You're designing the insulating foot of a 380 V contact unit that stands on an earthed gauge dial. Heights are from the dial's face; x and y are from the pointer's axis, y up.

Two M3 dome screws (5.7 mm heads) hold it at (±13, -24.5). The pointer's tail sweeps to radius 18.5 beneath it, at most 3.1 mm high. The pointer's long end, 1.5 mm wide at radius 27, must be stopped about 5° past full scale, which lies 135° clockwise from the top; it is 0.5 mm thick and, as its taper seats, lies anywhere between 0.4 and 2.5 mm.

On the axis stands a 2 × 16 mm steel pin, its lower end at 7.6 and its upper 3 mm held in the stack. The contact arms' hubs and springs turn round it above 9.8, so only its support may come within 10 mm of the axis. One arm follows the pointer to its stop; at 15.6 mm its edge then runs from (3.6, -10.8) to (11.5, -20.3).

The live stack starts at 20.1 and ends under a plate at 32.4. Its 4.2 mm holes are at (0, -13) and (0, -24.3), and two 1.6 × 6 thread-forming screws close it. Allow 4 mm of creepage. 2,000 a year.

Insulation, a bridge over the pointer's tail and two locating posts all in one piece call for a moulding. I use flame-retardant PBT with 30% glass.

A foot 2.5 mm thick takes the two screws. Its ends are rounded at 5 mm about the screw holes, and the right-hand one meets the pointer's edge 5° past full scale.

From the foot a tower rises to 20.1 mm, which gives far more than 4 mm of creepage to the dial. Its end nearer the axis is cut away below 6.6 mm and back to y = -19.5, so the tail passes with 1 mm to spare at its end. The tower starts at y = -10.5 with corners of 4.5 mm, clear of the contact arms.

A 3 mm shelf reaches to the axis and holds the pin 2 mm deep. Two 4 mm studs locate the stack, with 1.3 mm pilots for the screws. The tower is hollow with 1.8 mm walls and 1° of draft, so that it cools evenly.

The model, in FreeCAD:

```python
"""Contact base. z = 0 lies 16 mm behind the dial's face."""

import math

import FreeCAD as App
import Part
from FreeCAD import Vector

M3_CLEAR = 3.4
PLAY = 0.05
DIAL_T = 1
DIAL_Z = 15
FEET, FOOT_W, FOOT_T = [(-13, -24.5), (13, -24.5)], 10, 2.5
STUDS = [(0, -13), (0, -24.3)]
STUD_D = 4
STUD_PILOT = 1.3
FRAME_W = 11.2
SHELF_Z = 22.6
SHELF_T = 3
BRIDGE_Z = 36.6
BRIDGE_T = 4.2
ARBOR_D = 2
ARBOR_SEAT = 2
STRIP_T = 0.5
STRIP_W = 8
WAVE_T = 0.5
WEB_T = 3
TOWER_TOP = -10.5
TOWER_R = 4.5
TERMINAL_T = 0.8
ARM_T = 1
DIAL_FACE = DIAL_Z + DIAL_T
ARBOR_Z = SHELF_Z + SHELF_T - ARBOR_SEAT
LOW_Z = BRIDGE_Z + BRIDGE_T + TERMINAL_T
SPACER_T = 2 * (ARM_T + WAVE_T) + WEB_T
LABEL_Z = LOW_Z + SPACER_T + TERMINAL_T


def rod(d, z0, z1, *places):
    return [Part.makeCylinder(d / 2, z1 - z0, Vector(x, y, z0)) for x, y in places]


def block(x, y, z):
    return Part.makeBox(x[1] - x[0], y[1] - y[0], z[1] - z[0], Vector(x[0], y[0], z[0]))


def rounded(width, height, r, z):
    x, y = width / 2 - r, height / 2 - r
    corners = [(x, y, 0), (-x, y, 90), (-x, -y, 180), (x, -y, 270)]
    arcs = [
        Part.makeCircle(r, Vector(cx, cy, z), Vector(0, 0, 1), a, a + 90)
        for cx, cy, a in corners
    ]
    edges = []
    for arc, following in zip(arcs, arcs[1:] + arcs[:1]):
        side = Part.makeLine(arc.Vertexes[-1].Point, following.Vertexes[0].Point)
        edges += [arc, side]
    return Part.Wire(edges)


def tapered(width, height, r, length, angle):
    """A rounded bar along z, its sides leaning inward by the angle."""
    d = length * math.tan(math.radians(angle))
    bottom = rounded(width, height, r, 0)
    end = rounded(width - 2 * d, height - 2 * d, r - d, length)
    return Part.makeLoft([bottom, end], True, True)


def frame_plan(width, end, z):
    """A bar from the pointer's axis downward, round at the top."""
    a, b = Vector(-width / 2, end, z), Vector(-width / 2, 0, z)
    c, d = Vector(width / 2, 0, z), Vector(width / 2, end, z)
    return Part.Face(Part.Wire([
        Part.makeLine(a, b),
        Part.Arc(b, Vector(0, width / 2, z), c).toShape(),
        Part.makeLine(c, d),
        Part.makeLine(d, a),
    ]))


def slot_plan(start, end, width, z):
    """A slot along x, round about its start and end points."""
    r = width / 2
    (x0, y), (x1, _) = start, end
    a, b = Vector(x0, y - r, z), Vector(x1, y - r, z)
    c, d = Vector(x1, y + r, z), Vector(x0, y + r, z)
    return Part.Face(Part.Wire([
        Part.makeLine(a, b),
        Part.Arc(b, Vector(x1 + r, y, z), c).toShape(),
        Part.makeLine(c, d),
        Part.Arc(d, Vector(x0 - r, y, z), a).toShape(),
    ]))


top, wall, near, far = BRIDGE_Z - STRIP_T, 1.8, TOWER_TOP, FEET[0][1] - FOOT_W / 2
tower_w = STRIP_W + 1.5
tower_base = Vector(0, (near + far) / 2, DIAL_FACE)

tower = tapered(tower_w, near - far, TOWER_R, top - DIAL_FACE, 1).translated(tower_base)
# the pointer's tail passes under it
tower = tower.cut(block((-FRAME_W, FRAME_W), (far + FOOT_W, 0), (0, SHELF_Z)))

feet = slot_plan(FEET[0], FEET[1], FOOT_W, DIAL_FACE).extrude(Vector(0, 0, FOOT_T))
feet = feet.cut(rod(M3_CLEAR, DIAL_FACE, DIAL_FACE + FOOT_T, *FEET))
shelf = frame_plan(STRIP_W, STUDS[0][1], SHELF_Z).extrude(Vector(0, 0, SHELF_T))
hollow = tapered(
    tower_w - 2 * wall, near - far - 2 * wall, TOWER_R - wall, top - wall - DIAL_FACE, 1
).translated(tower_base)
stud_h = LABEL_Z - 0.3 - top
stud_r = STUD_D / 2 - stud_h * math.tan(math.radians(0.5))
studs = [Part.makeCone(STUD_D / 2, stud_r, stud_h, Vector(x, y, top)) for x, y in STUDS]

result = tower.fuse([feet, shelf]).cut(hollow).fuse(studs)
result = result.cut(
    rod(STUD_PILOT, LABEL_Z - 6, LABEL_Z, *STUDS)
    + rod(ARBOR_D + PLAY, ARBOR_Z, top, (0, 0))
).removeSplitter()
Part.show(result)
```
